The backbone of a robot hand's palm: it ties four fingers to the heel. Points are (x, z) in mm from the wrist centre, x toward the little finger, z toward the fingertips. All neighbours in front meet one plane.

- Finger pivots, bushes 4.5 mm outside: (-29.25, 94), (-9.75, 101), (9.75, 93), (29.25, 85).
- Bridge in front: 2.5 mm dowels at (-35.6, 80.5) and (35.6, 71.5); M2.5 threads at (-19.5, 80.5), (0, 79.5), (19.5, 71.5).
- Heel block, up to z = 27.5: M3 at (±9.5, 18) and (±9.5, 25); 2.5 mm dowels at (-13.5, 21.5) and (13.2, 21.5). The same screws and dowels hold a steel yoke against the back, up to z = 29. Below z = 15.4 the yoke steps forward to the plane, so the plate must end above that.
- Back cover, M2 inserts: (-19.5, 71), (22.5, 49.5), (-10, 40), (10, 36).
- Room behind the plane: 3.5 mm, but only 2.4 mm at (37.6, 68), where the back cover's wall slopes in.
- Load: 7.85 N at every fingertip at once, 102 mm beyond its pivot and square to the plane.
- 100 a year.

Everything in front meets one plane, so a flat plate does the job. Between the heel and the bridge it bears the fingers' load alone.

The worst plain section is the waist just above the heel, at z = 30, where the plate is 33.5 mm wide. The four fingertips lie 157 to 173 mm beyond it and give 5.2 N m. At 2.5 mm thick, 5,190 / (33.5 x 2.5² / 6) = 149 MPa. A 2 mm plate would see 232, too much for a load that repeats with every grip. Stress is higher round the cover's screw holes; I estimate 240 MPa, to be tested.

7075-T6 gives the strength at low weight. It is milled from sheet and anodised.

From the waist the outline widens to the knuckles and ends in a round tab of 5.2 mm radius at each pivot. A window of 24 x 22 mm lightens the wide middle. The bridge's screw heads are countersunk at the back and the cover's in front, so neither stands in a neighbour's way.

At the lower corner under the little finger, (37.6, 68), a square edge would touch the back cover: 2.5 mm of plate in 2.4 mm of room. So the rear edge is bevelled by 0.5 mm there, from z = 68 to 75. That leaves 2 mm of plate at the edge, and 0.4 mm free behind it. Beside the dowel's hole the bevel leaves about a quarter of a millimetre of wall at the back face; the front 2 mm of the plate keep all of theirs.

The model, in FreeCAD:

```python
"""Palm frame. The origin is the wrist centre, and y points to the back of the hand; the plane that the neighbours in front meet is y = 20."""

import FreeCAD as App
import Part
from FreeCAD import Vector

FINGER_PITCH = 19.5
FINGER_X = [(k - 1.5) * FINGER_PITCH for k in range(4)]
KNUCKLE_Z = (110, 117, 109, 101)
SPREAD_DROP = 16  # a finger's pivot, its spread axis, lies so far under the hinge of its knuckle
SPREAD_Z = [z - SPREAD_DROP for z in KNUCKLE_Z]
LEAD_IN = 0.3
SLIP = 0.02
BUSH_D = 4.5
FRAME_Y, FRAME_T, FRAME_FOOT_Z, FRAME_WAIST_Z, TAB_R = 20, 2.5, 15.5, 30, 5.2
FRAME_WINDOW = (-12, 12, 52, 74)
FRAME_BEVEL = 0.5  # on the rear edge under the little finger, where the back cover's wall slopes in
PILLAR_DROP, PILLAR_H, PILLAR_GAP, PILLAR_END = 10, 7, 4.3, 37.6
COVER_SCREWS = ((-19.5, 71), (22.5, 49.5), (-10, 40), (10, 36))
HEEL_X = (-18, 15.5)
HEEL_SCREWS = [(x, z) for x in (-9.5, 9.5) for z in (18, 25)]
HEEL_DOWELS = ((-13.5, 21.5), (13.2, 21.5))
DOWEL_D = 2.5

CLEARANCE = {2: 2.2, 2.5: 2.7, 3: 3.4}
Y = Vector(0, 1, 0)


def front(x, z):
    """A point on the frame's front plane."""
    return Vector(x, FRAME_Y, z)


def rear(x, z):
    """A point on the frame's rear plane."""
    return Vector(x, FRAME_Y + FRAME_T, z)


def hole(at, along, d, depth, lead=0.0):
    """The solid that a hole takes away, with a 45 degree lead-in at its mouth."""
    shank = Part.makeCylinder(d / 2, depth - lead, at + along * lead, along)
    if not lead:
        return shank
    return shank.fuse(Part.makeCone(d / 2 + lead, d / 2, lead, at, along))


def sunk(at, along, thread, depth):
    """A clearance hole for an ISO 10642 head."""
    return hole(at, along, CLEARANCE[thread], depth, lead=(2.24 * thread + 0.1 - CLEARANCE[thread]) / 2)


def pillars():
    """The bridge's pillars beside the fingers, as (x from, x to, top)."""
    edges = [-PILLAR_END, *(x + side * PILLAR_GAP for x in FINGER_X for side in (-1, 1)), PILLAR_END]
    tops = [min(SPREAD_Z[max(k - 1, 0):k + 1]) - PILLAR_DROP for k in range(5)]
    return [(edges[2 * k], edges[2 * k + 1], tops[k]) for k in range(5)]


def pillar_centres():
    return [((x0 + x1) / 2, top - PILLAR_H / 2) for x0, x1, top in pillars()]


def shoulders():
    """The heights of the plate's top edge beside the tabs, from left to right."""
    between = [min(u, v) - 6 for u, v in zip(SPREAD_Z, SPREAD_Z[1:])]
    return [pillars()[0][2], *between, pillars()[-1][2]]


def knuckle_plate(*lower):
    """A plate's outline with a tab round each spread axis; lower: its corners under the pillars, from left to right."""
    tops = shoulders()
    edges = []
    points = [front(x, z) for x, z in lower] + [front(PILLAR_END, tops[-1])]
    for k in reversed(range(4)):
        x, z = FINGER_X[k], SPREAD_Z[k]
        points += [front(x + TAB_R, tops[k + 1]), front(x + TAB_R, z)]
        edges += Part.makePolygon(points).Edges
        edges.append(Part.Arc(front(x + TAB_R, z), front(x, z + TAB_R), front(x - TAB_R, z)).toShape())
        points = [front(x - TAB_R, z), front(x - TAB_R, tops[k])]
    points += [front(-PILLAR_END, tops[0]), front(*lower[0])]
    edges += Part.makePolygon(points).Edges
    return Part.Face(Part.Wire(edges))


def frame_outline():
    left = [(-PILLAR_END, pillars()[0][2] - PILLAR_H), (-32, 60), (HEEL_X[0], FRAME_WAIST_Z), (HEEL_X[0], FRAME_FOOT_Z)]
    right = [(HEEL_X[1], FRAME_FOOT_Z), (HEEL_X[1], FRAME_WAIST_Z), (32, 56), (PILLAR_END, pillars()[-1][2] - PILLAR_H)]
    return knuckle_plate(*left, *right)


def concave():
    """The sharp inside corners of the frame's outline: at the waist and at the feet of the tabs."""
    tops = shoulders()
    corners = [(x, FRAME_WAIST_Z) for x in HEEL_X]
    for k, x in enumerate(FINGER_X):
        corners += [(x - TAB_R, tops[k]), (x + TAB_R, tops[k + 1])]
    return corners


def frame_holes():
    centres = pillar_centres()
    return [
        *(hole(front(x, z), Y, BUSH_D, FRAME_T, lead=LEAD_IN) for x, z in zip(FINGER_X, SPREAD_Z)),
        *(hole(front(x, z), Y, DOWEL_D + SLIP, FRAME_T) for x, z in (centres[0], centres[4], *HEEL_DOWELS)),
        *(hole(front(x, z), Y, CLEARANCE[3], FRAME_T) for x, z in HEEL_SCREWS),
        *(sunk(front(x, z), Y, 2, FRAME_T) for x, z in COVER_SCREWS),
        *(sunk(rear(x, z), Y * -1, 2.5, FRAME_T) for x, z in centres[1:4]),
    ]


frame = frame_outline().extrude(Y * FRAME_T)
middles = [Vector(x, FRAME_Y + FRAME_T / 2, z) for x, z in concave()]
frame = frame.makeFillet(2.1, [e for e in frame.Edges if any((e.CenterOfMass - m).Length < 0.01 for m in middles)])

x0, x1, z0, z1 = FRAME_WINDOW
window = Part.makeBox(x1 - x0, FRAME_T, z1 - z0, front(x0, z0))
window = window.makeFillet(4, [e for e in window.Edges if abs(e.CenterOfMass.y - FRAME_Y - FRAME_T / 2) < 0.01
                               and abs(e.Length - FRAME_T) < 0.01])
frame = frame.cut(window)

bevelled = [e for e in frame.Edges if e.CenterOfMass.x > PILLAR_END - 0.01 and e.CenterOfMass.y > FRAME_Y + FRAME_T - 0.01]
frame = frame.makeChamfer(FRAME_BEVEL, bevelled)

result = frame.cut(frame_holes())
Part.show(result)
```
